A 1,000 L container of accelerator, 1,460 kg when full, rides on the deck of a tunnel vehicle, and its pallet must stand 140 mm above the deck. Design the support under each of its two skids; 40 are needed a year. Measured from the skid's middle, the skid is 80 mm wide and ends in 12 mm foot plates that reach 545 mm each way, with a hole for an M12 bolt at 525 mm. The deck is 8 mm plate, and a frame rail crosses under it 40 mm from the middle. Rough floors can triple the load, and the place is wet and splashed with chemicals.

The deck plate is too thin to help much, so I treat the support as a beam balanced on the rail. The rail is 40 mm off the middle, so the skid reaches 585 mm past it on the longer side. There 3.84 kN of the skid's load acts 0.293 m out; tripled, that is 3.4 kN·m. An 80 × 140 × 6 hollow section in S355 matches the skid's width and gives the height without packing. Its section modulus is 86 cm³, so the stress is about 40 MPa.

The piece is sawn to 1,110 mm, a little longer than the foot plates, and welded to the deck. Each M12 bolt passes only the top wall, through a 13.5 mm hole. The holes lie 30 mm from the open ends, so a hand can hold the nut inside the tube. Two drilled holes are all the work after sawing, which suits 40 pieces a year.

CAD program (CadQuery, mm):

```python
"""Tank bearer."""

import cadquery as cq

FOOT_T = 12

# an EN 10219 hollow section
width, height, wall = 80, 140, 6
start, end = -555, 555


def tube_face(grow=0):
    """The section, drawn out to its full length."""
    return (
        cq.Workplane("YZ", origin=(start, 0, 0))
        .rect(width + 2 * grow, height + 2 * grow)
        .extrude(end - start)
        .edges("|X")
        .fillet(2 * wall + grow)
    )


# Under the container's pallet
tank_bearer = tube_face().cut(tube_face(-wall))

# Clearance for the M12 x 35 bolts through the tank's feet
result = (
    tank_bearer.faces(">Z")
    .workplane(origin=(0, 0, height / 2))
    .pushPoints([(-525, 0), (525, 0)])
    .hole(13.5, 35 - FOOT_T)
)
```
